This label shows the type and pressure limits of a compressed air filter, on the front of its painted aluminium head. Measured from the head's lower edge, the free space runs from a raised arrow that ends at 11.1 mm to a rounded corner that starts at about 26.5 mm; across, the face is flat for 4.3 mm each side of the middle, then curves back at 23 mm radius until 12.6 mm from the middle. It must stay put and legible at 5 to 50 °C, under oil mist and wiping with a rag, on 30,000 filters a year.

Polyester film stands oil and wiping. At 0.1 mm thick it follows the 23 mm curve with a strain of only 0.05 / 23 = 0.2%, so its ends have little urge to spring up, and a self-adhesive back is enough to hold it.

The strip is 24 mm long as cut. Laid round the curve, it ends 11.9 mm from the middle, just before the curvature changes at 12.6 mm. Its height of 9.5 mm leaves about 6 mm of the free band, so a label placed slightly off by hand still misses the arrow and the rounded corner.

The corners have a 0.5 mm radius, since a sharp corner is the first to lift under a rag. A steel-rule die cuts this plain outline from printed film.

CAD program (OpenSCAD, mm):

```openscad
// Label. Lies on the skirt's flat and follows its blends; the origin is the middle of its back.

$fn = 96;

SKIRT_D = 69.6;
HEAD_DEPTH = 68;
FLAT_BLEND = 23;
LABEL_W = 24;
LABEL_H = 9.5;
LABEL_T = 0.1;
LABEL_R = 0.5;
FLAT_HALF = sqrt(pow(SKIRT_D / 2 - FLAT_BLEND, 2) - pow(HEAD_DEPTH / 2 - FLAT_BLEND, 2));

wrap = (LABEL_W / 2 - FLAT_HALF) / FLAT_BLEND * 180 / PI;  // degrees
end = [FLAT_HALF + FLAT_BLEND * sin(wrap), FLAT_BLEND * (1 - cos(wrap))];

module slot(r) {
    hull()
        for (x = [-FLAT_HALF, FLAT_HALF])
            translate([x, 0]) circle(r, $fn = 720);
}

module rounded_rectangle(size, r) {
    offset(r = r) square([size[0] - 2 * r, size[1] - 2 * r], center = true);
}

intersection() {
    linear_extrude(height = 2 * LABEL_H, center = true)
        translate([0, FLAT_BLEND])
            difference() {
                slot(FLAT_BLEND + LABEL_T);
                slot(FLAT_BLEND);
            }
    rotate([90, 0, 0])
        linear_extrude(height = 4 * end[1], center = true)
            rounded_rectangle([2 * end[0], LABEL_H], LABEL_R);
}
```
